When a robot's bumper is pushed in, this part presses a safety switch's plunger down and keeps it down. It sits on the rear face of the bumper's bar, at two 4.5 mm holes 10 mm apart on a level line; the plunger, upright with a 6 mm ball end, stands 40 mm behind that face with its tip 1 mm below the holes' line, opens the switch after 1 mm and has 6 mm of travel. The bar moves back 28 mm, may shift 2 mm sideways and yaw by 7°, and the switch must open within the first 2.5 mm and stay open to the end; a scanner's rim stands 18 mm to the inner side of the plunger's axis, and 2,000 pieces are needed a year.

The plunger needs a ramp to start it and a flat to hold it. Both fit on a straight bar with one slanted end, so the cam is sawn from 20 × 10 mm acetal strip with a mitre. Acetal slides on the steel ball without grease.

The underside lies 4 mm below the plunger's resting tip, which opens the switch well past its 1 mm and leaves 2 mm of its travel unused. The ramp rises at 30° to the stroke, so it pushes the ball mostly along its axis. At rest it clears the ball by about 0.1 mm, and the switch opens after 2.0 mm.

The flat is 32 mm long from the bar's face. At full stroke the plunger is 12 mm from that face, still on the flat.

The 20 mm width leaves 10 mm on each side of the ball's centre for sideways shift and yaw, and 8 mm to the scanner. Two blind M4 threads in the square end take screws through the bar.

CAD program (CadQuery, mm):

```python
"""Switch cam. Its ramp forces the switch open in the first 2 of the stroke, and its flat keeps it open for the rest."""

import math
import cadquery as cq

PITCH = {3: 0.5, 4: 0.7, 5: 0.8, 6: 1, 8: 1.25, 12: 1.75}
TAP_DEPTH = {3: 8, 4: 10, 5: 12, 6: 15, 8: 18}  # blind threads

CAM_W = 20
CAM_H = 10
CAM_FLAT = 32
CAM_RAMP = 30

CAM_THREADS = [(-5, 0, 0), (5, 0, 0)]


def tapped(m):
    """Blind threads, drilled three pitches deeper."""
    core, depth, floor = m - PITCH[m], TAP_DEPTH[m], -TAP_DEPTH[m] - 3 * PITCH[m]
    return (
        cq.Workplane("XY")
        .polyline([
            (0, 0),
            (m / 2, 0),
            (m / 2, -depth),
            (core / 2, -depth),
            (core / 2, floor),
            (0, floor - 0.3 * core),
        ])
        .close()
        .revolve(360, (0, 0, 0), (0, 1, 0))
    )


CAM_RAMP_L = CAM_H / math.tan(math.radians(CAM_RAMP))

low, high = -CAM_H / 2, CAM_H / 2
cam = (
    cq.Workplane("YZ")
    .polyline([(0, low), (0, high), (-CAM_FLAT - CAM_RAMP_L, high), (-CAM_FLAT, low)])
    .close()
    .extrude(CAM_W / 2, both=True)
)
for spot in CAM_THREADS:
    cam = cam.cut(tapped(4).translate(spot))

result = cam
```
